- Keeps the hinged cover of a switch box shut; a finger pushes it aside to open, with 10 N at most, and it snaps in when the cover is closed.
- Datum: the cover's front face, and the inner edge of a slot in it, 7.5 mm wide and 17 mm high. The cover is 1.5 mm thick.
- Side wall: its inside face is 10 mm outboard of that edge, and flat from 6 to 150 mm behind the cover's face. The latch is fixed here.
- A tab of the wall starts 8 mm above the slot's mid-height, 1.5 to 3 mm behind the cover's face.
- The cover needs 0.6 mm of play when shut.
- Indoors, opened for fuse changes, touched by hand, not painted.
- 3,000 a year.

A leaf that bends can be spring, pivot and catch in one piece. I use 1.2 mm stainless 304 strip, laser-cut and bent; it needs no paint where fingers rub it.

The foot laps the wall for 15 mm. From there the leaf runs free for about 130 mm. The nose overlaps the cover by 5 mm, so it must move about 5.4 mm: 3 x 193,000 x 3.46 x 5.4 / 131^3 = 4.8 N. The root then sees about 110 MPa. The long leaf lies only 4 degrees off the direction in which the cover pulls, so a pull hardly draws it aside.

It is 24 mm wide for stiffness, and narrows to 14 mm to pass the slot and the wall's tab. The nose folds back in a slope, so that the closing cover pushes it aside. Its front corners are rounded for the finger.

CAD program (OpenSCAD, mm):

```openscad
// Latch. A leaf on the left wall, masked from paint; its nose hooks over the cover and slopes for closing.
// x runs from the middle of the cover, so that the slot's inner edge is at x = -126;
// y runs back from the cover's front face, z up from the slot's mid-height.

$fn = 96;

T = 1.5;                                    // sheet, and its inside bend radius
WIDTH = 280;
LIP = 16;
LIP_GAP = 1;
FRONT = T + LIP_GAP;                        // the box's front edge
WALL_X = WIDTH / 2 - FRONT;
INSIDE_X = WALL_X - T;
LATCH_X = -126;
LATCH_T = 1.2;
LATCH_W = 14;
LATCH_NOSE = [7.2, 9];
LATCH_LEAF = 24;
LATCH_ROOT = 130;                           // so deep that a pull on the cover doesn't draw the leaf aside
LATCH_LAP = 15;                             // of the foot on the wall
FLOAT = 0.6;
NOSE_R = 3;                                 // corners of the nose's end
eps = 0.01;

root = -INSIDE_X + LATCH_T / 2;
shank = LATCH_X - LATCH_T / 2 - 0.1;
hook = -LATCH_T / 2 - FLOAT;
nose = shank + LATCH_NOSE[0];
tip = [shank - 0.5, hook - LATCH_NOSE[1]];

function heading(a, b) = atan2(b.y - a.y, b.x - a.x);
function left(angle) = [-sin(angle), cos(angle)];

// Arc about the bend at p, on the line that runs d to the left of the centre line
function bend(a, p, b, r, d) =
    let (u = (p - a) / norm(p - a),
         v = (b - p) / norm(b - p),
         start = heading(a, p),
         turn = atan2(cross(u, v), u * v),
         side = sign(turn),
         centre = p - u * r * tan(abs(turn) / 2) + side * r * left(start),
         steps = ceil(abs(turn) / 360 * $fn))
    [for (i = [0 : steps]) centre - (side * r - d) * left(start + turn * i / steps)];

function edge(points, r, d) =
    let (n = len(points))
    concat(
        [points[0] + d * left(heading(points[0], points[1]))],
        [for (i = [1 : n - 2]) each bend(points[i - 1], points[i], points[i + 1], r, d)],
        [points[n - 1] + d * left(heading(points[n - 2], points[n - 1]))]
    );

// Section of a bent strip about its centre line; inside radii are one thickness.
module strip(points, t = T) {
    one = edge(points, 1.5 * t, t / 2);
    other = edge(points, 1.5 * t, -t / 2);
    polygon(concat(one, [for (i = [len(other) - 1 : -1 : 0]) other[i]]));
}

module narrowing() {
    translate([-WIDTH, 0, 0])
        rotate([90, 0, 90])
            linear_extrude(WIDTH)
                polygon([[-LIP, LATCH_W / 2], [LIP, LATCH_W / 2], [2 * LIP, LATCH_LEAF / 2],
                         [2 * LIP, LATCH_LEAF / 2 + 1], [-LIP, LATCH_LEAF / 2 + 1]]);
}

module nose_corner() {
    translate([tip.x, tip.y, 0])
        rotate([0, 0, heading([nose, hook], tip)])
            rotate([90, 0, 0])
                linear_extrude(2 * LATCH_T, center = true)
                    translate([-NOSE_R, LATCH_W / 2 - NOSE_R])
                        difference() {
                            square(NOSE_R + eps);
                            circle(NOSE_R);
                        }
}

module latch() {
    difference() {
        linear_extrude(LATCH_LEAF, center = true)
            strip([[root, LATCH_ROOT + LATCH_LAP], [root, LATCH_ROOT], [shank, 10],
                   [shank, hook], [nose, hook], tip], LATCH_T);
        for (side = [0, 1])
            mirror([0, 0, side]) {
                narrowing();            // it narrows to pass the cover
                nose_corner();
            }
    }
}

latch();
```
